Between a small motor's rotor and its front bearing there is an axial gap that varies from 0.25 to 0.75 mm with the rotor's built length, and something on the 0.985 mm shaft must fill it to leave 0.05 mm. It rubs between a plastic sleeve face about 2.15 mm across and an oil-filled bronze bearing face 3 mm across, at up to 22,000 rpm, under only the thrust of a 2 g rotor. One is needed per motor, 1,000,000 a year.

Rather than hold every rotor piece to a few hundredths, I take up the variation with one cheap flat ring in several thicknesses. The range is 0.2 to 0.7 mm in steps of 0.05 mm, picked after gauging the rotor. The middle size, 0.45 mm, is shown.

PET film comes in even thickness, is die-cut cleanly and slides on oiled bronze. With a thrust this small, wear is a matter of speed, so the ring is kept small: at 2.0 mm outside, its rim moves at π x 0.002 x 367 = 2.3 m/s when centred. That diameter also lies within the sleeve's outline. The bore is 1.1 mm. A bore of 1.0 mm, like the bearing's, would leave 0.015 mm on the shaft, while a die-cut bore in PET may stray by some 0.05 mm, so some rings would grip the shaft or not go on. With the same stray 1.1 mm leaves 0.065 to 0.165 mm, so the ring turns freely and sits at most 0.08 mm off centre. Its rim then reaches a radius of 1.08 mm and 2.5 m/s, and overhangs the sleeve's 1.075 mm by less than 0.01 mm, where there is nothing for it to touch.

CAD program (build123d, mm):

```python
"""Thrust washer."""

from build123d import *

END_PLAY = 0.05
NOSE_H = 0.75
ROTOR_BUSH_L = 1.4
LAMINATIONS = 17
LAMINATION_T = 0.35
COIL_END = 1.05
INSULATOR_T = 0.6
SLEEVE_PROUD = 0.25  # the plastic sleeve stands this far beyond the rotor's windings, which so clear the screw collars inside the motor's can even with the 0.2 washer
INSULATOR_L = INSULATOR_T + COIL_END + SLEEVE_PROUD
WASHER_D, WASHER_BORE = 2.0, 1.1  # a die-cut bore may stray by 0.05, and must still run free on the 0.985 shaft
STACK_L, STACK_Z = LAMINATIONS * LAMINATION_T, -9.0
FRONT_BUSH_Z = NOSE_H - ROTOR_BUSH_L  # pressed flush with the nose
WASHER_Z = STACK_Z + STACK_L + INSULATOR_L
WASHER_T = FRONT_BUSH_Z - END_PLAY - WASHER_Z  # picked from 0.2 to 0.7 in steps of 0.05, to each rotor's gauged length: this sets its end play
outside = WASHER_D
bore = WASHER_BORE
length = WASHER_T
edge = 0.0

with BuildPart() as body:
    with BuildSketch():
        Circle(outside / 2)
        Circle(bore / 2, mode=Mode.SUBTRACT)
    extrude(amount=length)
    if edge:
        chamfer(body.edges().filter_by(GeomType.CIRCLE), edge)

result = body.part
```
